We need 6,000 a year of a partition that keeps arc gas in one breaker pole's chute and away from mechanism and handle.

- Datum: top of the line terminal for heights, the pole's middle for widths, the middle of the case's grooves for x, positive toward the chute.
- Case: chamber 53.5 mm wide at height 54, leaning in 0.6° per side down to the floor at -16. Each wall has a groove 1.8 mm deep, from height 23.8 to 54, where the cover shuts it. It widens from 3.4 mm at its foot to 4 mm at the top.
- Line terminal: 36 mm wide, crosses from the floor to height 0.
- Contact arm: 12 mm wide, swings through up to height 43.
- Chute: starts at x = 2; its sides reach height 55.5 up to x = 15, and are taller behind that.
- Cover: a wall from x = 10 to 14 ends at height 58.7. The gas must not pass below it.
- Assembly: from above, after the terminal, the arm and the chute.
- Arcs at 480 V, up to 35 kA.

Only the arm and the terminal may pass, so the part is a wall shaped closely round both. It is compression moulded in glass-filled polyester, which insulates and stands heat and arcs.

The 3 mm wall fits the chamber with 0.2 mm per side at the top and follows its lean. At the foot an opening of 36.8 mm clears the terminal by 0.4 mm on each side. Above it a slot of 13.4 mm leaves the arm 0.7 mm per side and closes 8 mm over its highest point. Both are open downward, so the hood drops over the terminal and the arm. The arm and its contacts fill only part of the slot: wherever the arm stands, about 34 mm of the height stays open, or 34 × 13.4 = 456 mm². The hood therefore holds gas back but does not seal, and some still reaches the mechanism. No fixed wall can close this slot, because the arm needs it to swing. Before the hood is released, a breaker must therefore interrupt 35 kA at 480 V on test, and afterwards still switch, trip and insulate.

Ears reach 1.3 mm into the case's grooves. They stop the wall from being pushed over, and the cover traps them, so there are no screws.

The cover's wall stands over the chute, not over this wall. A roof 2.7 mm thick therefore runs 12.5 mm back from the wall, to the far face of the cover's wall. It narrows by 0.6° per face toward its end, and so lies 0.3 to 0.4 mm above the chute's sides and 0.3 mm below the cover's wall. All openings run along x, so the mould needs no slides.

CAD program (OpenSCAD, mm):

```openscad
// Arc hood. Parts the arc chute from mechanism, handle and trip unit. Only the arm and the line terminal pass it.
// The brief's zero lies at x = -48, z = 26 here, and the chute is toward -x.

$fn = 96;

eps = 0.01;

PLAY = 0.2;  // of pins and plates that move on cut or moulded faces
DEEP_DRAFT = 0.6;
RAIL_TOP = 30;
BUS_TOP = 59;
PAN_T = 2.5;
LINER_T = 0.5;
MAIN_Z = RAIL_TOP + PAN_T + LINER_T;
CASE_SPLIT = 80;
CASE_FLOOR = 10;
CHAMBER_W = 53.5;
CASE_FILLET = 1;
BAR_TOP = BUS_TOP - MAIN_Z;
LINE_W = 36;
HOOD_X = [-49.5, -46.5];
HOOD_TOP = 84.5;
HOOD_ROOF = 2.7;
HOOD_EAR = 1.3;
HOOD_EAR_Z = 50;
HOOD_SLOT_W = 13.4;
HOOD_SLOT_TOP = 77;
HOOD_WALL_X = [-62, -58];  // the cover's wall that comes down on the hood's roof

half = CHAMBER_W / 2 - PLAY;
ear = CHAMBER_W / 2 + HOOD_EAR;
way = LINE_W / 2 + 2 * PLAY;

wall = [for (z = [CASE_FLOOR + CASE_FILLET, HOOD_EAR_Z])
    [half - (CASE_SPLIT - z) * tan(DEEP_DRAFT), z]];

side = [
    [HOOD_SLOT_W / 2, HOOD_SLOT_TOP],
    [HOOD_SLOT_W / 2, BAR_TOP + 2 * PLAY],
    [way, BAR_TOP + 2 * PLAY],
    [way, CASE_FLOOR],
    [wall[0][0] - CASE_FILLET, CASE_FLOOR],
    wall[0],
    wall[1],
    [ear, HOOD_EAR_Z],
    [ear, CASE_SPLIT - PLAY],
    [half, CASE_SPLIT - PLAY],
    [half, HOOD_TOP]
];

module plate() {
    translate([HOOD_X[0], 0, 0])
        rotate([90, 0, 90])
            linear_extrude(HOOD_X[1] - HOOD_X[0])
                polygon(concat(
                    side,
                    [for (i = [len(side) - 1 : -1 : 0]) [-side[i][0], side[i][1]]]
                ));
}

// A slice of the roof that starts at x, drawn in by inset on all four sides.
module roof_slice(x, inset) {
    translate([x, -half + inset, HOOD_TOP - HOOD_ROOF + inset])
        cube([eps, 2 * (half - inset), HOOD_ROOF - 2 * inset]);
}

// The roof narrows by the draft as it leaves the plate.
module roof() {
    hull() {
        roof_slice(HOOD_X[0], 0);
        roof_slice(HOOD_WALL_X[0], (HOOD_X[0] - HOOD_WALL_X[0]) * tan(DEEP_DRAFT));
    }
}

union() {
    plate();
    roof();
}
```
